- The long leaf of a prosthetic foot's spring: it carries the toe's load back to the ankle.
- Measured from the ankle pivot, x to the rear, z up, sole level.
- Heel end: clamped from below against a leaf whose underside is at z = -38.98, by two M8 bolts at x = 28, y = ±11.5. That leaf bends down 11.5° from x = 3.5 and presses on this one through a 0.5 mm pad near its tip at x = -76.
- Toe end: lies flat on a sole blade whose top is at z = -58.96 and which turns up from x = -103. Two M4 bolts join them at x = -94, y = ±11.5.
- The foot cover leaves 44.2 mm of width.
- Load: 1,370 N, 122 mm ahead of the pivot, at every step.
- Heel strike: the sole blade's heel rises 7 mm into a rubber wedge under this blade's clamped end. That bends this blade the other way, by up to 200 MPa, also at every step.
- Damp. 500 a year.

Ahead of the upper leaf's tip this blade works alone. With that leaf shortened to x = -70, as asked below, the moment there is 1,370 x 52 mm = 71 N m. At 44 mm wide and 4.5 thick the blade has 334 mm⁴, so it sees about 480 MPa. Hard 301 stainless strip bears some 800 at every step. Heel strike bends the blade the other way by up to 200, and even the whole swing of 680 stays below that.

The blade is laser-cut and rolled. It is flat under the clamp, bends down 11.5° at x = 6, runs 71 mm along the slope and bends back level, with 26 mm of flat for the toe joint. It ends at x = -103, where the sole blade turns up. Both bends have a 30 mm inside radius.

The 4.5 mm toe holes leave 35 mm of width, and they set the thickness. 38 N m there is 325 MPa, which the holes' own stress peak raises about 1.88 times, to some 610. A blade of 3.42 mm would see some 1,000 there, against the 800 that the strip bears. Heel strike's 200 the other way becomes some 380 at the holes, so the stress swings 495 either way about a mean of 115. By Goodman's line, from those 800 and a tensile strength of 1,275, the strip bears some 530 either way at that mean. The bolts' prying comes on top, so this is the place for the fatigue test to watch.

The thickness costs some of the toe's give, and asks three things of the neighbours' designers. The slope is 5.5 mm shorter than a 3.42 mm blade's, so the leaf above must lose 6 mm at its tip, or its pad would run onto the bend. The heel's rubber wedge must be 1.1 mm lower. The M8 bolts must be 25 mm long: 20 mm would leave only 7.5 mm of thread in the ankle's bracket, and its holes, tapped 14 mm deep, take the 12.5 mm of the longer ones.

The heel holes are 8.4 mm, and the corners are rounded by 16 mm at the heel and 7 at the toe.

The model, in CadQuery:

```python
"""Main blade."""

import math
import cadquery as cq


def sin(angle):
    return math.sin(math.radians(angle))


def cos(angle):
    return math.cos(math.radians(angle))


CLEAR = {2: 2.4, 2.5: 2.9, 3: 3.4, 4: 4.5, 5: 5.5, 8: 8.4}
BLADE_W, BLADE_BEND_R, BLADE_CORNERS = 44, 30, (7, 16)
BLADE_SEAT, BLADE_REAR, BLADE_KNEE, SOLE_Z = -31, 42, 6, -62
LEAVES = [(3.42, 74), (2.66, 46), (1.9, 24)]
MAIN_T, MAIN_ANGLE, MAIN_TIP = 4.5, 11.5, -103  # the stress peak at the toe holes sets the thickness
SOLE_T = 3.04
BOLT_D = 8
TOE_BOLT_D = 4
HEEL_BOLTS, TOE_BOLTS = ([(x, y) for y in (-11.5, 11.5)] for x in (28, -94))

MAIN_UNDER = BLADE_SEAT - MAIN_T - sum(thickness for thickness, _ in LEAVES)
MAIN_SLOPE = (MAIN_UNDER - SOLE_Z - SOLE_T - (2 * BLADE_BEND_R + MAIN_T) * (1 - cos(MAIN_ANGLE))) / sin(MAIN_ANGLE)
MAIN_FLAT = BLADE_KNEE - (2 * BLADE_BEND_R + MAIN_T) * sin(MAIN_ANGLE) - MAIN_SLOPE * cos(MAIN_ANGLE)

TOE_UNDER = SOLE_Z + SOLE_T
OUTER_R = BLADE_BEND_R + MAIN_T


def knee(radius, angle):
    """Point on the bend at the knee, whose centre lies below the blade."""
    return BLADE_KNEE - radius * sin(angle), MAIN_UNDER - BLADE_BEND_R + radius * cos(angle)


def toe(radius, angle):
    """Point on the bend at the toe, whose centre lies above the blade."""
    return MAIN_FLAT + radius * sin(angle), TOE_UNDER + OUTER_R - radius * cos(angle)


result = (
    cq.Workplane("XZ")
    # underside, from the rear to the tip
    .moveTo(BLADE_REAR, MAIN_UNDER)
    .lineTo(*knee(BLADE_BEND_R, 0))
    .threePointArc(knee(BLADE_BEND_R, MAIN_ANGLE / 2), knee(BLADE_BEND_R, MAIN_ANGLE))
    .lineTo(*toe(OUTER_R, MAIN_ANGLE))
    .threePointArc(toe(OUTER_R, MAIN_ANGLE / 2), toe(OUTER_R, 0))
    .lineTo(MAIN_TIP, TOE_UNDER)
    # top, back to the rear
    .lineTo(MAIN_TIP, TOE_UNDER + MAIN_T)
    .lineTo(*toe(BLADE_BEND_R, 0))
    .threePointArc(toe(BLADE_BEND_R, MAIN_ANGLE / 2), toe(BLADE_BEND_R, MAIN_ANGLE))
    .lineTo(*knee(OUTER_R, MAIN_ANGLE))
    .threePointArc(knee(OUTER_R, MAIN_ANGLE / 2), knee(OUTER_R, 0))
    .lineTo(BLADE_REAR, MAIN_UNDER + MAIN_T)
    .close()
    .extrude(BLADE_W / 2, both=True)
)

# rounded corners at the tip and the rear
result = result.edges("|Z and <X").fillet(BLADE_CORNERS[0])
result = result.edges("|Z and >X").fillet(BLADE_CORNERS[1])

for spots, d in ((HEEL_BOLTS, CLEAR[BOLT_D]), (TOE_BOLTS, CLEAR[TOE_BOLT_D])):
    result = result.cut(cq.Workplane("XY").pushPoints(spots).circle(d / 2).extrude(-80))
```
